A circuit breaker's closing spring, 36 mm outside and 26 inside, stands upright round a sleeve with a 10 mm guide bore; a rod must cage it, pass its 630 to 1230 N to a charging lever, and stop lever and spring together at the end of closing. The lever bears down through two 16 mm rollers on a 12 mm pin, which leave 14.4 mm free between them, and the pin wanders from 6.5 mm in front of the rod's axis to 5.3 behind it. With the spring released, a stop buffer's lower face lies 68 mm below the spring's top, and a 4 mm piston and a 9.2 mm high M8 lock nut follow under it; charging lowers everything by 25.4 mm, to where the spring's top is 86.6 mm above the floor. The buffer pulls with up to 6.7 kN (1.9 kN/mm × 3.5 mm), 10,000 times; 3,000 a year.

One piece does the guiding, caging and stopping. It is turned from 42CrMo4 bar, quenched and tempered to a yield point of 750 MPa; its eye is milled, and it is zinc plated, then baked against hydrogen cracks.

The head is a disc 36 mm across and 4 thick, which covers the whole spring; the rollers run on top of it. Between them rises an eye 14 mm thick. Its slot is 12.4 mm high, so the rollers and not the slot carry the spring's load. It is 26 mm long, for the pin's sideways travel. A 7 mm bridge over the slot catches the pin, so the lever stops with the rod.

The 9.95 mm shank ends in a shoulder 68 mm below the head, at the buffer's lower face. The M8 thread below it is 16 mm long: 4 for the piston, 9.2 for the nut and 2.8 through it. At full charge the tip stays 2.6 mm off the floor. In the thread, 6.7 kN / 36.6 mm² gives 183 MPa; the eye is to be tested.

The shank also bends, and this sets its steel. When the buffer pulls hardest, the pin stands 6.1 mm in front of the rod's axis; with the whole load at the pin, 6.7 kN × 6.1 mm = 40.9 N m, over 96.7 mm³, bends the shank with 423 MPa, and the pull adds 86. Those 509 MPa are 79 more than C45 bar of this size bears before it yields, even quenched and tempered (430 MPa). The 750 MPa of 42CrMo4 leave 241 to spare; a thicker shank wouldn't pass the guide bore.

A sharp corner between shank and head would crack first, so it has a 1.5 mm radius. At full charge the head stands 2.6 mm above the sleeve, whose top is 84 mm above the floor, and the radius clears it by 1.1. The sum leaves out the stress that the corner still gathers, so the corner is to be tested with the eye, through 10,000 stops.

The part in OpenSCAD (millimetres):

```openscad
// Spring rod: 42CrMo4, quenched and tempered to 750 MPa yield, zinc plated and baked.

$fn = 96;

RUN = 0.05;

LEVER = [-28, 82];
SPRING_PIN = [47, 124];
SPRING_ROLLER_R = 8;
SPRING_FOOT = [51, 18];
SPRING_HEAD_T = 4;
SPRING_TOP = SPRING_PIN[1] - SPRING_ROLLER_R - SPRING_HEAD_T;
SPRING_PIN_D = 12;
SPRING_ROD_D = 10;
SPRING_ROD_THREAD = [8, 16];
HEAD_COVE = 1.5;  // radius under the head, where the shank bends
SPRING_EYE = [36, 14, 7];  // the eye: across, thick, its bridge
EYE_SLOT_R = SPRING_PIN_D / 2 + 0.2;
EYE_SLOT = [
    for (y = [SPRING_PIN[0] - 2.6, LEVER[0] + round(norm(SPRING_PIN - LEVER))])
        [y - SPRING_FOOT[0], SPRING_HEAD_T + SPRING_ROLLER_R]
];
SLEEVE_L = 66;
SLEEVE_GUIDE = 14;
CLOSING_BUFFER = [19, 10.2, 26];
PISTON_Z = SPRING_FOOT[1] + SLEEVE_L - SLEEVE_GUIDE - CLOSING_BUFFER[2];

across = SPRING_EYE[0];
thick = SPRING_EYE[1];
bridge = SPRING_EYE[2];
shank = SPRING_TOP - PISTON_Z;
lead = 0.8;

// The threaded end, the shank and the head, with a cove under the head and a lead-in at both ends.
module turned_rod() {
    thread_r = SPRING_ROD_THREAD[0] / 2;
    shank_r = (SPRING_ROD_D - RUN) / 2;
    head_r = across / 2;
    start = -shank - SPRING_ROD_THREAD[1];
    top = SPRING_HEAD_T + SPRING_ROLLER_R + EYE_SLOT_R + bridge;

    rotate_extrude()
        polygon([
            [0, start],
            [thread_r - lead, start],
            [thread_r, start + lead],
            [thread_r, -shank],
            [shank_r, -shank],
            for (a = [180 : -3.75 : 90])
                [shank_r + HEAD_COVE * (1 + cos(a)), HEAD_COVE * (sin(a) - 1)],
            [head_r, 0],
            [head_r, top - lead],
            [head_r - lead, top],
            [0, top]
        ]);
}

// Material beside the flat eye, above the round foot of the head.
module eye_flats() {
    for (s = [-1, 1])
        translate([s * (thick + across) / 2, 0, SPRING_HEAD_T + across / 2])
            cube([across, 2 * across, across], center = true);
}

// The slot for the spring pin, through the eye along x.
module eye_slot() {
    rotate([90, 0, 90])
        linear_extrude(height = across, center = true)
            hull()
                for (end = EYE_SLOT)
                    translate(end) circle(r = EYE_SLOT_R);
}

difference() {
    turned_rod();
    eye_flats();
    eye_slot();
}
```
